- Holds a wiping cloth on a window cleaning robot and comes off by hand for washing. Users fit it by feel, from below.
- Cloth: 3 mm thick, elastic hem, 145 across when fitted. It is wet in use.
- Heights from the glass, radii from the pad's axis. The driving wheel has a rim of radius 48 from 5.5 to 11, and a plate from 9 to 11. The plate has eight windows, one every 45°, each 12.6° wide, from radius 35.85 to 38.5.
- The fixed chassis above starts at 14, with ridges down to 12.5 between radii 38.7 and 44.3.
- Torque to the cloth: 2.4 N m at peak, both ways.
- When the robot is lifted off the glass, suction pulls the ring down with up to 18 N. It must stay on.
- Yearly need: 100,000.

A wet cloth rules out nylon, which swells. Acetal keeps its size and makes good snap hooks, so the ring is moulded in it, 139 mm across to leave 3 mm for the cloth.

Fitting by feel sets the heights. A funnel round the wheel's rim meets it first and centres the ring. Four pointed lugs then find their windows, and four hooks catch last. The lugs take the torque, about 16 N each at the peak, so the hooks only hold.

Each hook is 1 mm thick at its root and has a barb 0.6 mm deep. The holding face leans 20°, so a firm pull releases it. I estimate that it holds at least 21 N against the 18; that needs a test. The barb has 0.15 mm of room over the plate.

Forty-eight points, 0.6 mm high, bite into the cloth and take it round. Sixteen ribs stiffen the thin disc. The barbs overhang the open bore, so the mould needs no lifters.

CAD program (FreeCAD, mm):

```python
"""Cloth ring. It is fitted by feel: the funnel centres it on the wheel's rim, the pointed lugs clock it, and the hooks catch last.."""

import math
import FreeCAD as App
import Part
from FreeCAD import Vector

DRAFT = 1
CLOTH_R, CLOTH_T, CLOTH_H = 72.5, 3, 11.5
RING_R, RING_BORE, SHELF_Z, SHELF_T, RING_RIBS = CLOTH_R - CLOTH_T, 36, 5.5, 1.6, 16
HOOKS, HOOK_ARC, HOOK_T, HOOK_TOP, BARB = 4, 7, 1, 12.6, 0.6
BARB_SLOPE, BARB_PLAY, BARB_LAND = 20, 0.15, 0.2  # the barb's holding face, its room over the wheel, and its tip
LUG_W = 7.7
LUG_T = 1.6
LUG_TOP = 13.1
LUG_LEAD = 2
FUNNEL_TOP = 12.8
FUNNEL_LEAD = 1.6
WHEEL_R = 48
WHEEL_TOP = 11
PIPS, PIP_R, PIP_H = 48, 63, 0.6

ORIGIN, Z_AXIS = Vector(0, 0, 0), Vector(0, 0, 1)


def tan(angle):
    return math.tan(math.radians(angle))


def turned(points, arc=360):
    """A section of (radius, height) points, revolved about z; a part turn is centred on +x."""
    corners = [Vector(r, 0, z) for r, z in points]
    solid = Part.Face(Part.makePolygon(corners + corners[:1])).revolve(ORIGIN, Z_AXIS, arc)
    return solid.rotated(ORIGIN, Z_AXIS, -arc / 2) if arc < 360 else solid


def around(shape, count, start=0):
    return [shape.rotated(ORIGIN, Z_AXIS, start + 360 * k / count) for k in range(count)]


def rib(r0, r1, w, z0, z1):
    """A rib along x from r0 to r1, w wide at z0 and narrowing by the draft up to z1."""
    a = w / 2
    b = a - (z1 - z0) * tan(DRAFT)
    corners = [Vector(r0, y, z) for y, z in ((-a, z0), (a, z0), (b, z1), (-b, z1), (-a, z0))]
    return Part.Face(Part.makePolygon(corners)).extrude(Vector(r1 - r0, 0, 0))


RING_TOP, CATCH_R = CLOTH_H - CLOTH_T, RING_BORE - 0.15
BARB_Z = WHEEL_TOP + BARB_PLAY + BARB * tan(BARB_SLOPE)

r, low, mid = RING_BORE, CLOTH_T, CLOTH_H / 2

sections = []
for z, thick, wide in ((SHELF_Z, LUG_T + 0.15, LUG_W + 0.1), (WHEEL_TOP - 0.3, LUG_T, LUG_W - 0.05), (LUG_TOP, LUG_T / 2, LUG_W - 2 * LUG_LEAD)):
    x0, x1, y = r + 1.1 - thick / 2, r + 1.1 + thick / 2, wide / 2
    sections.append(Part.makePolygon([Vector(x0, -y, z), Vector(x1, -y, z), Vector(x1, y, z), Vector(x0, y, z), Vector(x0, -y, z)]))
lug = Part.makeLoft(sections, True, True)

turn, under = RING_R - (mid - low), SHELF_Z - SHELF_T
outline = Part.makePolygon([Vector(x, 0, z) for x, z in (
    (turn, RING_TOP), (turn - 0.1, low + SHELF_T), (60, low + SHELF_T), (51, SHELF_Z), (r, SHELF_Z),
    (r + 0.05, under), (51, under), (60, low), (turn, low))])
rim = Part.Arc(Vector(turn, 0, low), Vector(RING_R, 0, mid), Vector(turn, 0, RING_TOP)).toShape()
ring = Part.Face(Part.Wire(outline.Edges + [rim])).revolve(ORIGIN, Z_AXIS, 360)

bore = WHEEL_R + 0.3
funnel = turned([(bore - 0.1, SHELF_Z), (bore + FUNNEL_LEAD + 0.65, SHELF_Z), (bore + FUNNEL_LEAD + 0.5, FUNNEL_TOP), (bore + FUNNEL_LEAD, FUNNEL_TOP), (bore, FUNNEL_TOP - 2.2)])
ribs = around(rib(bore + 1.5, RING_R - 2.2, 1.2, low + SHELF_T - 0.2, RING_TOP - 0.4), RING_RIBS, 180 / RING_RIBS)
pip = Part.makeCone(0.4 + PIP_H * tan(30), 0.4, PIP_H, Vector(PIP_R, 0, low), Vector(0, 0, -1))
pips = around(pip, PIPS)  # they bite into the cloth and take it round
lugs = around(lug, HOOKS, 180 / HOOKS)  # they carry the torque
# The barbs keep the ring on against the suction when the robot is lifted off the glass; a firm pull takes it off for washing.
tip = CATCH_R - BARB
hook = turned([(r, SHELF_Z), (r + HOOK_T, SHELF_Z), (r + HOOK_T - 0.25, HOOK_TOP), (tip + 0.55, HOOK_TOP), (tip, BARB_Z + BARB_LAND),
               (tip, BARB_Z), (CATCH_R + 0.05, BARB_Z - (BARB + 0.05) * tan(BARB_SLOPE))], HOOK_ARC)
hooks = around(hook, HOOKS)

result = ring.multiFuse([funnel] + ribs + pips + lugs + hooks).removeSplitter()
Part.show(result)
```
